Cables on an underwater robot run along a flat plastic deck close to propeller intakes, and must not wander into them. This part holds up to three of them side by side. Four go on each robot, so 160 a year.

Measured from the deck's inner edge (x 0, outward positive) and its face (z 0):
- Round cables of 6 mm, with soft polyurethane jackets, at x 6, 14 and 22, all at z 6.
- One M4 thread in the deck at x 31. The part must not turn on that screw.
- A float above leaves 14 mm over the deck. It is screwed on last, after the cables are in.
- A round housing stands inside x −3.8.
- Cables are laid in by hand after the part is fitted, and come out again for repair, without tools.
- Fresh and salt water.

Cables that are already terminated can't be threaded through holes, so this is a comb with open seats. Each seat is 6 mm round with a 5 mm mouth: the soft jacket squeezes in by thumb and stays. The seats are 8 apart, which leaves 2 mm walls between them and 3 mm of plastic below.

One screw alone would let the part swing. A lip therefore reaches 3 mm down over the deck's edge, with 0.3 of play, and squares it. The lip is 2.7 thick and ends at x −3, clear of the housing. The comb is 10 high, 4 below the float. A 6 mm cable can't get out through that gap, so for a repair on top of the deck the float has to be unscrewed first; only the comb itself needs no tool.

The screw foot is 6 thick, with a 4.5 hole. The comb stops 4.2 short of the screw's centre, just enough for a 7.6 mm button head.

I print it in PA12 powder: at 160 a year it needs no mould, and the nylon is tough enough for the prongs to flex. The section is constant over its 10 mm length.

The model, in build123d:

```python
"""Cable guide. A comb on a face of the deck, z = 0, squared by a lip on its edge; the leads are pushed into its seats. Here x counts from the robot's middle, so the deck's inner edge is at x = 61."""

from build123d import *

CLEAR = {2: 2.4, 3: 3.4, 4: 4.5, 5: 5.5, 10: 10.2, 14: 14.2, 24: 24.2}
DECK_IN = 61
LEAD_D = 6
LANES, LANE_H = {"front": 67, "lamp": 75, "upright": 83}, 6
GUIDE_T = 10
GUIDE_H = 10
GUIDE_SCREW_X = 92
GUIDE_FOOT = 6

inner, lip, comb, outer = DECK_IN - 3, DECK_IN - 0.3, GUIDE_SCREW_X - 4.2, GUIDE_SCREW_X + 5
with BuildPart() as guide:
    with BuildSketch(Plane.XZ):
        Polygon((lip, 0), (outer, 0), (outer, GUIDE_FOOT), (comb, GUIDE_FOOT), (comb, GUIDE_H), (DECK_IN + 1, GUIDE_H), (inner, 0), (inner, -3), (lip, -3), align=None)
        with Locations(*[(x, LANE_H) for x in LANES.values()]):
            Circle(LEAD_D / 2, mode=Mode.SUBTRACT)
            Rectangle(LEAD_D - 1, GUIDE_H, align=(Align.CENTER, Align.MIN), mode=Mode.SUBTRACT)
    extrude(amount=GUIDE_T / 2, both=True)
    with Locations((GUIDE_SCREW_X, 0)):
        Hole(CLEAR[4] / 2)

result = guide.part
```
